The Y screw drive of a clean-room wafer stage hangs beside the microscope and needs a cover to keep its grease in. Measure from the screw's axis, and from the plane where the motor's 10 mm thick mount is bolted to the drive, toward the tail.

- Two posts with M2.5 threads end 18 mm below the axis, 17.5 mm to the stage side, at 44.5 and 258 mm.
- On the stage side the nut's arm sticks out, 5.5 to 10.5 mm above the axis, and travels 156 mm.
- The tail's end plate starts at 267 mm and reaches 33 mm outward. The motor's lead cover reaches 27 mm outward.
- A lid closes the top 20.5 mm above the axis, out to 47.5 mm.
- A cable, already wired, leaves at the tail 39.5 mm outward and 7 mm above the axis, in a grommet for an 8 mm hole. It is four AWG26 and four AWG28 wires in a sleeve, and the grommet's bore is 5 mm.

Stay within 27 mm below the axis. No load; 100 a year.

The cover has to close the drive below and on its outer side, yet let the nut's arm run free on the stage side. One trough, laser-cut and folded from 1 mm 5052-H32 with 1 mm inside bends, does both without tooling.

Its floor sits on the two posts, so the lowest face is 19 mm below the axis, 8 mm inside the limit. The inner wall stops 4 mm above the axis, 1.5 mm under the moving arm. The outer wall rises to 20 mm and leaves a 0.5 mm seam under the lid.

Tabs folded from the outer wall close the outer part of both ends. They stop 0.5 mm from the end plate and 1 mm from the lead cover. They also end 2 mm above the floor, clear of its bend, and the cable's slit stays open above the grommet, so they screen the ends but don't seal them.

The cable is wired before the cover goes on. A 4.5 mm slit therefore runs from the tail tab's upper edge into the 8 mm grommet hole, and the cover slips over the cable. The screw holes are 3.2 mm, which gives M2.5 screws some play to line the cover up.

The part in OpenSCAD (millimetres):

```openscad
// Y cover, drawn upside down: z points down from the screw's axis, y outward from the stage,
// and x toward the motor from the plane where its mount is bolted on, so the tail is at negative x.

$fn = 96;
eps = 0.01;

SHEET = 1;
BEND_R = 1;
SEAM = 0.5;
FOLD = SHEET + BEND_R;
BAR_T = 10;
DRIVE_L = 267;
SEAT = -12;
ROOF = 18;
Y_COVER_POSTS = [[-44.5, -17.5], [-258, -17.5]];  // clear of the cover's bend
BED_REBATE = [21.5, 1.5];
COVER_X = [-DRIVE_L + 0.2, -2];
COVER_HOLE = 3.2;
Y_COVER_Y = [-26.5, 47.5];
Y_COVER_LIP = -4;
Y_COVER_RIM = SEAT - BAR_T + BED_REBATE[1];
Y_COVER_TABS = [33.5, 28];
GROMMET_AT = [39.5, -7];
GROMMET_D = 8;
LINK_SLIT = [GROMMET_AT[0] - 2.25, GROMMET_AT[0] + 2.25];  // lets the cover pass over the wired link

x0 = COVER_X[0];
x1 = COVER_X[1];
y0 = Y_COVER_Y[0];
y1 = Y_COVER_Y[1];

function arc(centre, r, from, to, steps = $fn / 4) =
    [for (i = [0:steps]) let (a = from + (to - from) * i / steps) centre + r * [cos(a), sin(a)]];

// The section of a sheet folded twice: its outer sides, its top and the ends of its two legs.
module strip(left, right, top, left_end, right_end) {
    a = [left + FOLD, top - FOLD];
    b = [right - FOLD, top - FOLD];
    polygon(concat(
        [[left, left_end]],
        arc(a, FOLD, 180, 90),
        arc(b, FOLD, 90, 0),
        [[right, right_end], [right - SHEET, right_end]],
        arc(b, BEND_R, 0, 90),
        arc(a, BEND_R, 90, 180),
        [[left + SHEET, left_end]]
    ));
}

difference() {
    union() {
        translate([x0, 0, 0])
            rotate([90, 0, 90])
                linear_extrude(height = x1 - x0)
                    strip(y0, y1, ROOF + SHEET, Y_COVER_LIP, Y_COVER_RIM + SEAM);

        // end tabs, folded from the outer wall
        translate([0, 0, Y_COVER_RIM + SEAM])
            linear_extrude(height = ROOF - FOLD - Y_COVER_RIM - SEAM)
                strip(x0 - FOLD, x1 + FOLD, y1, Y_COVER_TABS[0], Y_COVER_TABS[1]);
    }

    // grommet hole
    translate([x0 - FOLD - eps, GROMMET_AT[0], GROMMET_AT[1]])
        rotate([0, 90, 0])
            cylinder(d = GROMMET_D, h = SHEET + 2 * eps);

    // link slit
    translate([x0 - FOLD - eps, LINK_SLIT[0], Y_COVER_RIM])
        cube([SHEET + 2 * eps, LINK_SLIT[1] - LINK_SLIT[0], GROMMET_AT[1] - Y_COVER_RIM]);

    // post holes
    for (p = Y_COVER_POSTS)
        translate([p[0], p[1], ROOF - eps])
            cylinder(d = COVER_HOLE, h = SHEET + 2 * eps);
}
```
